An upright glass condenser on a rotary evaporator needs a top end. It closes the jacket and carries the outlet to the vacuum pump.

- Below, it joins the jacket's tube, 72 mm outside with a 2.2 mm wall, for good and vacuum-tight.
- Two cooling coils, 62 mm across, are put in through the jacket's open top first. With their headers they end 7 mm below its edge.
- Above, it takes a removable outlet with a standard NS 29/32 cone: 29.2 mm at the mouth, 32 mm long, taper 1:10.
- A clip holds that joint. Its lower ring is 34 mm inside and 3 mm thick, with its top face 4.5 mm below the mouth; it must catch under a lip. The clip's back leaves 20 mm from the axis.
- Full vacuum inside; solvent vapour; rinsing with acetone.
- The user watches the vapour's height in the condenser.
- 3,000 a year.

The coils are far wider than the outlet joint, so the condenser's top has to be a piece of its own that is fused on after them. It is made of the same borosilicate glass as the jacket, so the two melt together and shrink alike. The flame still leaves stress at the seam, which could crack under vacuum, so the fused condenser is annealed at about 560 °C. It is also clear and stands every solvent.

The lathe necks it down from the jacket's own size of tube, 72 mm with a 2.2 mm wall, so the edges meet evenly at the seam. The shoulder keeps that wall and has outside corners of 14 and 16 mm radius, because a flat end would bend under the vacuum. In the round part the stress is only 0.1 x 36 / 2.2 = 1.6 MPa.

The neck ends in a ground NS 29/32 socket, 64 mm above the seam. Round its mouth is a bead 38.6 mm across. The clip's 34 mm ring catches under it, and 0.7 mm is left to the clip's back.

CAD program (OpenSCAD, mm):

```openscad
// Condenser dome. z is the height above the bench with the evaporator's lift down:
// the seam with the jacket lies at DOME_Z, the socket's mouth at TOP_Z.

$fn = 180;

NS_R = 14.6;  // NS 29/32, taper 1:10
NS_L = 32;
JACKET_R = 36;
JACKET_WALL = 2.2;
DOME_Z = 632;
TOP_Z = 696;

CONE_TIP = NS_R - NS_L / 20;
JACKET_IN = JACKET_R - JACKET_WALL;
LIP_R = 2;
ARC_STEPS = 24;

// Outside of an NS 29/32 socket with its lip, from the mouth down.
function socket(mouth) = [
    for (i = [0 : ARC_STEPS])
        let (a = 90 - 180 * i / ARC_STEPS)
        [NS_R + 2.7 + LIP_R * cos(a), mouth - LIP_R + LIP_R * sin(a)],
    [16.8, mouth - 4.5]
];

// Points (r, z); (r, z, radius) rounds a corner.
outer = [
    each socket(TOP_Z),
    [16, TOP_Z - NS_L - 4, 14],
    [JACKET_R, DOME_Z + 10, 16],
    [JACKET_R, DOME_Z]
];
inner = [
    [NS_R + 0.05, TOP_Z + 1],
    [CONE_TIP, TOP_Z - NS_L],
    [14.4, TOP_Z - NS_L - 5.5, 8],
    [JACKET_IN, DOME_Z + 9, 14],
    [JACKET_IN, DOME_Z - 1]
];

function xy(p) = [p[0], p[1]];
function unit(v) = v / norm(v);

// Arc of radius r that rounds the corner p between a and b.
function corner(a, p, b, r) =
    let (
        u = unit(a - p),
        v = unit(b - p),
        half = acos(u * v) / 2,
        centre = p + unit(u + v) * r / sin(half),
        start = p + u * r / tan(half) - centre,
        from = atan2(start[1], start[0]),
        sweep = (180 - 2 * half) * sign(cross(p - a, b - p))
    )
    [for (i = [0 : ARC_STEPS])
        let (t = from + sweep * i / ARC_STEPS)
        centre + r * [cos(t), sin(t)]];

function outline(points) = [
    for (i = [0 : len(points) - 1])
        let (p = points[i])
        each len(p) == 3
            ? corner(xy(points[i - 1]), xy(p), xy(points[i + 1]), p[2])
            : [p]
];

// The profile (r, z), closed to the axis.
module profile(points) {
    polygon([
        [0, points[0][1]],
        each outline(points),
        [0, points[len(points) - 1][1]]
    ]);
}

module glassware(outer, inner) {
    rotate_extrude()
        difference() {
            profile(outer);
            profile(inner);
        }
}

glassware(outer, inner);
```
